Inside a robot's open pedestal, a plastic guide keeps two moving cable conduits off the casting's edge. Design what holds that guide.

The casting has an upright pad, 22 wide and 46 high, with two M5 threads on its centre line, 22 apart. The lower one is the datum; it sits 12 above the pad's lower end.

The guide is 24 thick. Its fixing face stands square to the pad, 11 to one side of the threads' line, and the guide lies on the threads' side of that face. It has three M5 threads, 22 out from the pad, at heights −1, 17 and 35. Its body begins 9 out from the pad.

The conduits lean on the guide with up to 50 N, square to its fixing face and as far as 40 out from the pad. Oil mist and dust get in. One per robot, 300 a year.

Two faces at right angles, each with a row of screws, make a plain angle: DC01 sheet, 2 mm, laser-cut and bent once at an inner radius of 2.

The 50 N acts up to 40 out from the pad, 38 from the foot's sheet. That is 1.9 N m on a bend 40 high and 2 thick, or 71 MPa, which DC01 takes.

The foot is 40 high and stays on its pad. The guide's top screw lies higher than the pad, so the other leg runs on to 54. The sheet is notched above the foot, which leaves the extra height on that leg only.

Foot and M5 heads together stand 7 mm off the pad, and the guide starts at 9, so the heads clear it. All five holes are 5.5, which lets the guide be shifted a little before tightening.

The part in FreeCAD (millimetres):

```python
"""Conduit bracket. The datum, the lower M5 thread at the pad's face, lies at (31, -172, 193); Z is up, and -X points out from the pad."""

import math
import FreeCAD as App
import Part
from FreeCAD import Vector

CLEAR = {3: 3.4, 4: 4.5, 5: 5.5, 6: 6.6, 8: 9, 10: 11, 12: 13.5, 14: 15.5}

THROAT_X = 31
CLAMP_BOLTS_Z = (193, 215)
CLAMP_BOLTS_Y = -172
THIN_SHEET = 2
GUIDE_BOLTS = [(9, z) for z in (192, 210, 228)]
BRACKET_Y, BRACKET_TIP, BRACKET_Z, BRACKET_EDGE, BRACKET_EAR = -185, -2, (184, 238), -164, 9

t, ear = THIN_SHEET, CLAMP_BOLTS_Z[1] + BRACKET_EAR


def bend(radius, start, stop):
    """A quarter of the sheet's bend, about the centre that both its faces share."""
    centre = Vector(THROAT_X - 2 * t, BRACKET_Y + 2 * t, BRACKET_Z[0])
    middle = centre + Vector(1, -1, 0) * (radius * math.sqrt(0.5))
    return Part.Arc(start, middle, stop).toShape()


points = [Vector(x, y, BRACKET_Z[0]) for x, y in [
    (THROAT_X, BRACKET_EDGE),
    (THROAT_X, BRACKET_Y + 2 * t),
    (THROAT_X - 2 * t, BRACKET_Y),
    (BRACKET_TIP, BRACKET_Y),
    (BRACKET_TIP, BRACKET_Y + t),
    (THROAT_X - 2 * t, BRACKET_Y + t),
    (THROAT_X - t, BRACKET_Y + 2 * t),
    (THROAT_X - t, BRACKET_EDGE),
]]
profile = Part.Wire([
    Part.makeLine(points[0], points[1]),
    bend(2 * t, points[1], points[2]),
    Part.makeLine(points[2], points[3]),
    Part.makeLine(points[3], points[4]),
    Part.makeLine(points[4], points[5]),
    bend(t, points[5], points[6]),
    Part.makeLine(points[6], points[7]),
    Part.makeLine(points[7], points[0]),
])
bracket = Part.Face(profile).extrude(Vector(0, 0, BRACKET_Z[1] - BRACKET_Z[0]))

# the foot ends 3 below its pad's top; only the guide's leg runs on
above_foot = Part.makeBox(2 * t + 3, BRACKET_EDGE - BRACKET_Y + 2, BRACKET_Z[1] - ear,
                          Vector(THROAT_X - 2 * t - 2, BRACKET_Y - 1, ear))

# Guide screws
guide_holes = [Part.makeCylinder(CLEAR[5] / 2, t, Vector(x, BRACKET_Y, z), Vector(0, 1, 0))
               for x, z in GUIDE_BOLTS]

# Bracket screws
bracket_screws = [Part.makeCylinder(CLEAR[5] / 2, t, Vector(THROAT_X - t, CLAMP_BOLTS_Y, z), Vector(1, 0, 0))
                  for z in CLAMP_BOLTS_Z]

bracket = bracket.cut([above_foot] + guide_holes + bracket_screws)

result = bracket.removeSplitter()
Part.show(result)
```
